When a guided vehicle parks at its charger, a sprung contact head 20 mm across presses on this part and passes 15 A. The part lies in a pocket of 99 × 37 mm, 3 mm deep with 4.5 mm corners, in an insulating block, and two M4 screws, 40 mm to either side of the pocket's centre, hold it, and one of them leads the current to the back. The vehicle may stop 20 mm to either side, the head must never meet a screw or the block first, and 200 are needed a year in dry, dusty halls.

Copper carries the current with ease: 36 × 4 mm is 144 mm², so 15 A is about 0.1 A/mm². The thickness follows from the mounting instead. At 4 mm the pad stands 1 mm proud of its 3 mm pocket, so the head meets copper before the block. It also leaves metal under the countersinks, which are about 2.2 mm deep.

The outline is 98 × 36 mm with 4 mm corners, 0.5 mm clear of the pocket all round. Countersunk screws sit level with the face. Between their heads, 9 mm across and 80 mm apart, 71 mm of plain surface remains. The head needs 20 + 2 × 20 = 60 mm of that.

The pad is laser-cut from sheet, countersunk and deburred.

CAD program (FreeCAD, mm):

```python
"""Contact pad."""

import FreeCAD as App
import Part
from FreeCAD import Vector

CLEAR = {3: 3.4, 4: 4.5, 5: 5.5, 6: 6.6, 8: 9}
BOTH = (-1, 1)
CONTACT_R = 4
PAD_W = 98
PAD_H = 36
PAD_T = 4
PAD_SCREW_Y = 40


def countersink(shape, places, m, depth=12):
    """Holes for ISO 10642 screws, down from each place."""
    down = Vector(0, 0, -1)
    head_r = 1.12 * m
    for place in places:
        shape = shape.cut(Part.makeCylinder(CLEAR[m] / 2, depth, place, down))
        shape = shape.cut(Part.makeCone(head_r, 0, head_r, place, down))
    return shape


pad = Part.makeBox(PAD_W, PAD_H, PAD_T, Vector(-PAD_W / 2, -PAD_H / 2, 0))
corners = [e for e in pad.Edges if e.BoundBox.ZLength > PAD_T / 2]
pad = pad.makeFillet(CONTACT_R, corners)
pad = countersink(pad, [Vector(s * PAD_SCREW_Y, 0, PAD_T) for s in BOTH], 4)

result = pad
Part.show(result)
```
